- Covers the servo opening under a drone's right wing and carries the servo, so both come out together for repair.
- Datum: centre of the opening on the skin's outer face; x inboard, y aft, z up into the wing.
- Opening 48 × 52, in a gently curved skin. A frame inside takes four 2.2 mm screws on 60 × 36.
- Servo: case 33 × 35.5 × 15. Its shaft points inboard along x, from about x 13, y 9, z 9.5.
- Its two lugs take 2.2 mm screws along x, at y ±21; they seat on faces at about x 5.
- The arm hangs down through this part near x 17. It is 22 long, 7 wide and 3.2 thick, and swings up to 41° each way.
- Servo torque: 2.4 N m peak.
- In the airstream, in rain. 120 a year for this side.

The hatch has to match a curved skin on one face and hold a servo at a set angle on the other. Printing in ASA makes both in one piece, with no bracket to align. It is printed solid, as the servo's torque puts about 2.4 N m / 42 mm = 57 N on each lug, up or down. The pull at the arm's end, 2.4 N m / 22 mm = 109 N at mid-travel, adds about 55 N fore or aft, so each lug's screw takes about 79 N across it.

The plate measures 70 × 60 mm and covers the opening and its screws. The outer face is flat, 2.4 mm below the skin, and is the face it prints on. The inner face follows the wing with 0.25 mm to spare, because a formed skin varies.

Two posts, each 6.2 mm thick and 16 mm long, stand behind the lugs with 1.8 mm pilot holes. They pass inside the 52 mm opening.

The arm's slot is 5 × 31 mm. At 41°, the arm's edge reaches 15 mm from the centre at the outer face, so the slot just clears it.

The model, in build123d:

```python
"""Wing servo hatch right: drawn for the left wing, with x outboard, and mirrored at the end, which turns x inboard."""

import math
from collections import namedtuple
from functools import cache
from build123d import *

GLUE = 0.15  # bond line
SEAM = 0.09  # each half shell stands this far off its parting plane
FORMED = 0.25  # room for the free face of a formed shell
Panel = namedtuple("Panel", "frame le te camber thick wall root end tip_length tip_curl tip spar ribs hinge flap up down")
WING = Panel((533, 299, 2.1, 1.25), (0, 0.099), (379, -0.034), 0.044, 0.135, 1, 141, 1466, 151, 45,
             ((0, 0, 0), (0.25, 10, 3), (0.5, 32, 10), (0.75, 76, 20), (0.9, 133, 27), (1, 208, 33)), 0.42, (290, 420, 508.3, 526.6, 788, 1090, 1412), 0.74, (800, 600), 22, 28)
STRIP = (20, 0.5)
SERVO_AT = (14, -39, 9.5)
SERVO_LUGS = (-30.2, 12.2)
HORN_DROP = 10
SERVO_BAY = (48, 52)
SERVO_BAY_AT = (27, -48)
SERVO_SCREWS = (60, 36)
HATCH_T = 2.4


def steps(a, b, count):
    return [a + (b - a) * k / (count - 1) for k in range(count)]


def block(x0, x1, y0, y1, z0, z1):
    return Solid.make_box(x1 - x0, y1 - y0, z1 - z0, Plane((x0, y0, z0)))


def rod(d, z0, z1):
    return Solid.make_cylinder(d / 2, z1 - z0, Plane((0, 0, z0)))


def outline(*runs):
    """A closed wire of splines through the runs of points, with straight lines between them."""
    runs = [[Vector(p) for p in run] for run in runs]
    edges = []
    for run, following in zip(runs, runs[1:] + runs[:1]):
        if len(run) > 1:
            edges.append(Edge.make_spline(run, parameters=list(range(len(run)))))
        if (run[-1] - following[0]).length > 1e-6:
            edges.append(Edge.make_line(run[-1], following[0]))
    return Wire(edges)


def spot(place, x=0, y=0, z=0):
    return (place * Pos(x, y, z)).position


def edges_at(p, u):
    """Leading and trailing edge of the skin's inner face."""
    return p.le[0] + p.le[1] * u + p.wall, p.te[0] + p.te[1] * u - p.wall


def naca(t, side, camber, thick):
    """A point of the unit four-digit section; t is the root of the chord fraction."""
    f = t * t
    mean = camber * (1 - ((f - 0.4) / (0.4 if f < 0.4 else 0.6)) ** 2)
    return f, mean + side * 5 * thick * (0.2969 * t - 0.126 * f - 0.3516 * f ** 2 + 0.2843 * f ** 3 - 0.1036 * f ** 4)


def foil_point(le, te, t, side, camber, thick, grow, sweep=0):
    (f, h), a, b = naca(t, side, camber, thick), naca(t - 1e-4, side, camber, thick), naca(t + 1e-4, side, camber, thick)
    nv, nw, k = -side * (b[1] - a[1]), side * (b[0] - a[0]), 1 + sweep ** 2
    size = math.sqrt(k * nv ** 2 + nw ** 2)
    return le + f * (te - le) + grow * k * nv / size, h * (te - le) + side * SEAM + grow * nw / size


def foil(p, le, te, side, grow, f0=0, f1=1):
    return [foil_point(le, te, t, side, p.camber, p.thick, grow, p.le[1]) for t in steps(math.sqrt(f0), math.sqrt(f1), 17)]


def foil_wire(p, le, te, grow, f0=0, f1=1):
    """The whole section in the plane u = 0."""
    top, bottom = ([(0, v, w) for v, w in foil(p, le, te, side, grow, f0, f1)] for side in (1, -1))
    return outline(top, bottom[::-1]) if f0 else outline(top[:0:-1] + [(0, top[0][1], 0)] + bottom[1:])


def fraction(p, u, v):
    le, te = edges_at(p, u)
    return (v - le) / (te - le)


def height(p, u, v, side, grow=0):
    le, te = edges_at(p, u)
    f, h = naca(math.sqrt(fraction(p, u, v)), side, p.camber, p.thick)
    slope = (naca(math.sqrt(f + 1e-4), side, p.camber, p.thick)[1] - h) / 1e-4
    return h * (te - le) + side * (SEAM + grow * math.hypot(1, slope))


def skin_point(p, u, f, side, grow=0):
    return Vector(u, *foil_point(*edges_at(p, u), math.sqrt(f), side, p.camber, p.thick, grow))


def skin_place(p, u, f, side, grow=0):
    """On the skin: X outboard along the straight line of the surface, Y aft, Z up."""
    out = skin_point(p, u + 1, f, side, grow) - skin_point(p, u, f, side, grow)
    return Location(Plane(skin_point(p, u, f, side, grow), out, out.cross(skin_point(p, u, f + 1e-3, side, grow) - skin_point(p, u, f - 1e-3, side, grow))))


def plan_place(p, u, f):
    """In the chord plane, with X along a line of one chord fraction."""
    a, b = skin_point(p, u, f, 1), skin_point(p, u + 1, f, 1)
    return Location(Plane((u, a.Y, 0), (1, b.Y - a.Y, 0), (0, 0, 1)))


@cache
def panel_solid(p, grow, u0, u1, f0=0, f1=1):
    return Solid.make_loft([Pos(u, 0, 0) * foil_wire(p, *edges_at(p, u), grow, f0, f1) for u in (u0, u1)], ruled=True)


def flap_place(p):
    return plan_place(p, p.flap[0], p.hinge)


def hinge_place(p):
    """On the hinge axis at the horn: the middle of the hinge strip, X along the axis."""
    return skin_place(p, p.flap[0], p.hinge, 1, -(GLUE + STRIP[1] / 2))


def flap_height(p, x, y, side, grow=0):
    at = spot(flap_place(p), x, y)
    return height(p, at.X, at.Y, side, grow)


def servo_hatch_place(p):
    at = spot(flap_place(p), *SERVO_BAY_AT)
    skin = Plane(skin_place(p, at.X, fraction(p, at.X, at.Y), -1, p.wall))
    axis = Plane(hinge_place(p)).x_dir
    return Location(Plane(skin.origin, axis - skin.z_dir * axis.dot(skin.z_dir), skin.z_dir))


def servo_place(p):
    """On the servo's shaft at the top of its case; the shaft lies parallel to the hinge."""
    hatch, axis = Plane(servo_hatch_place(p)), Plane(hinge_place(p)).x_dir
    origin = spot(servo_hatch_place(p), SERVO_AT[0] - SERVO_BAY_AT[0], SERVO_AT[1] - SERVO_BAY_AT[1], SERVO_AT[2])
    origin += axis * (SERVO_AT[0] - (origin - spot(flap_place(p), z=horn_z(p))).dot(axis))
    return Location(Plane(origin, axis, hatch.z_dir - axis * axis.dot(hatch.z_dir)))


def horn_z(p):
    return round(flap_height(p, 0, 0, -1, p.wall) - HORN_DROP)


ALONG_X = Rot(0, 90, 0)


def under_hatch(p, grow):
    """The panel's body as the servo hatch sees it."""
    return servo_hatch_place(p).inverse() * panel_solid(p, grow, p.flap[0] - 60, p.flap[0] + 100)


@cache
def servo_hatch(p):
    """A plate with two posts for the servo's lugs, and a slot for its arm"""
    servo = servo_hatch_place(p).inverse() * servo_place(p)
    posts = [servo * block(8, 24, y - 3.1, y + 3.1, -SERVO_AT[2] - 3, 5) for y in SERVO_LUGS]
    with BuildPart() as hatch:
        with BuildSketch(Plane.XY.offset(-HATCH_T)):
            RectangleRounded(SERVO_SCREWS[0] + 10, SERVO_BAY[1] + 8, 5)
            with GridLocations(*SERVO_SCREWS, 2, 2):
                Circle(1.3, mode=Mode.SUBTRACT)
            with Locations((servo.position.X - 4.1, servo.position.Y)):
                RectangleRounded(5, 31, 1.5, mode=Mode.SUBTRACT)
        extrude(amount=HATCH_T + 4)
        add(under_hatch(p, p.wall + FORMED), mode=Mode.SUBTRACT)
        add(posts)
        split(bisect_by=Plane.XY.offset(-HATCH_T))
        add([servo * Pos(0, y, 0) * ALONG_X * rod(1.8, 7, 17) for y in SERVO_LUGS], mode=Mode.SUBTRACT)
    return hatch.part


piece = servo_hatch(WING)

result = mirror(piece, Plane.YZ)
```
